We need a shaft that joins a micro servo's output gear to its horn and carries 0.59 N·m, plus 59 N sideways at the horn. Datum: the gear's top face, z up along the axis.

- Horn: 25-tooth spline, 4.9 mm over the tips and 4.3 at the roots, M2.5 screw. The cover's top is at z 0.6, its hole is 5.3 mm, and the horn needs 3.3 mm of spline above it.
- Gear: bronze, z -7.5 to 0. Its bore is 3.6 mm with a flat 1.4 from the axis toward +y, and opens to 3.8 in the top 2.1, where its outside runs in a bearing and mustn't swell.
- Stop pin: 1.23 mm, pressed in from -x at z -3.125, its tip 0.8 from the axis.
- Lower shaft: 1.6 mm, from below up to z -4.1, with a flat 0.55 from the axis toward +y on its last 1.4.

Our finest hob is module 0.3. Yearly need: 20,000.

The spline's teeth are 0.62 mm apart, too fine for a module 0.3 hob. I start from drawn phosphor bronze bar that already has the spline, and turn the rest from it.

The spline is left 4.1 mm long, with a taper of 0.6 mm at its tip to lead the horn on. Below it the shank is 3.63 mm, a 0.03 mm press in the gear, up to a shoulder on the gear's top face. Its flat, 5.7 mm long, keys it, and the cross hole of 1.2 mm takes the stop pin.

From the top I tap M2.5, 4 mm deep, and drill on at 2.05 mm to a depth of 7.8 mm. From below, the socket is 1.58 mm: round for 2 mm, then with a flat. The drilled hole meets the socket, so the broach that cuts the flat has somewhere to run out.

The part in CadQuery (millimetres):

```python
"""Spline shaft. Its shoulder lies at 0."""

import math
import cadquery as cq

height = 28.6
bottom_h = 5.1
case_h = 13.2
seam = bottom_h + case_h
cover_h = height - seam
lower_wheel_face = 0.6
centre_wheel_face = 0.8
top_wheel_face = 1.55
output_wheel_face = 3.5
wheel_gap = 0.2
end_play = 0.1
press = 0.03
pin_press = 0.02
spline_teeth, spline_d, spline_root_d, spline_land = 25, 4.9, 4.3, 0.12
spline_rise, spline_lead, spline_tip_d = 3.5, 0.6, 4.2
horn_thread, horn_pitch, horn_thread_l, horn_drill_l, horn_mouth_d = 2.5, 0.45, 4.0, 7.8, 3.1
shank_bore, shank_flat_y = 3.6, 1.4
deck_z = -1.5
bottom_wheel_z = deck_z + end_play
centre_wheel_z = bottom_wheel_z + lower_wheel_face + wheel_gap
top_wheel_z = centre_wheel_z + centre_wheel_face + wheel_gap
output_z = top_wheel_z + top_wheel_face + 0.25
hub_h = 1.9
bearing_w = 2.0
journal_l = bearing_w + 0.1
output_h = output_wheel_face + hub_h + journal_l
spline_h = cover_h + spline_rise - output_z - output_h
shank_flat_l = output_h - journal_l + 0.3
lead_in = 0.15
stop_w = 1.75
stop_d = 1.2
stop_z = output_wheel_face + stop_w / 2
shaft_d = 1.6
shaft_l = 6.1
shaft_z = centre_wheel_z + end_play
socket_d = shaft_d - pin_press
key_y = 0.55
key_l = 1.4
socket_l = shaft_z + shaft_l - key_l - output_z


def polar(r, angle):
    return r * math.cos(angle), r * math.sin(angle)


def turned(profile):
    """A round piece from the (diameter, height) corners of its half section."""
    return cq.Workplane("XZ").polyline([(d / 2, z) for d, z in profile]).close().revolve()


def flatted(d, flat_y):
    """A round section with one flat toward +Y."""
    x = math.sqrt((d / 2) ** 2 - flat_y**2)
    return cq.Workplane("XY").moveTo(-x, flat_y).threePointArc((0, -d / 2), (x, flat_y)).close()


shank_profile = [(shank_bore + press - 2 * lead_in, -output_h), (shank_bore + press, 2 * lead_in - output_h), (shank_bore + press, 0)]


def spline_outline():
    """The corners of the spline's section."""
    pitch, land = 2 * math.pi / spline_teeth, spline_land / spline_d
    one = [(spline_d / 2, -land), (spline_d / 2, land), (spline_root_d / 2, pitch / 2 - land), (spline_root_d / 2, pitch / 2 + land)]
    return [polar(r, k * pitch + a) for k in range(spline_teeth) for r, a in one]


def socket_section():
    """The keyed part of the sensor shaft's seat."""
    return flatted(socket_d, key_y - pin_press / 2)


top = cq.Workplane("XY", origin=(0, 0, spline_h))
bottom = cq.Workplane("YX", origin=(0, 0, -output_h))

shaft = (
    cq.Workplane("XY")
    .polyline(spline_outline())
    .close()
    .extrude(spline_h)
    .cut(turned([(spline_tip_d, spline_h), (2 * spline_d - spline_tip_d, spline_h - 2 * spline_lead), (2 * spline_d, spline_h)]))
    .union(turned([(0, -output_h), *shank_profile, (0, 0)]))
    .cut(
        cq.Workplane("XY")
        .box(shank_bore, shank_bore, shank_flat_l, centered=(True, False, False))
        .translate((0, shank_flat_y + press / 2, -output_h))
    )
)
shaft = shaft.copyWorkplane(top).cskHole(horn_thread, horn_mouth_d, 90, horn_thread_l)
shaft = shaft.copyWorkplane(top).hole(horn_thread - horn_pitch, horn_drill_l)

# Seat of the sensor shaft: round, then with a flat
shaft = shaft.copyWorkplane(bottom).cskHole(socket_d, socket_d + 2 * lead_in, 90, socket_l)
shaft = shaft.cut(socket_section().extrude(-output_h))

# Cross hole for the stop pin
shaft = shaft.cut(
    cq.Workplane("YZ", origin=(-shank_bore, 0, stop_z - output_h)).circle(stop_d / 2).extrude(shank_bore)
)

result = shaft
```
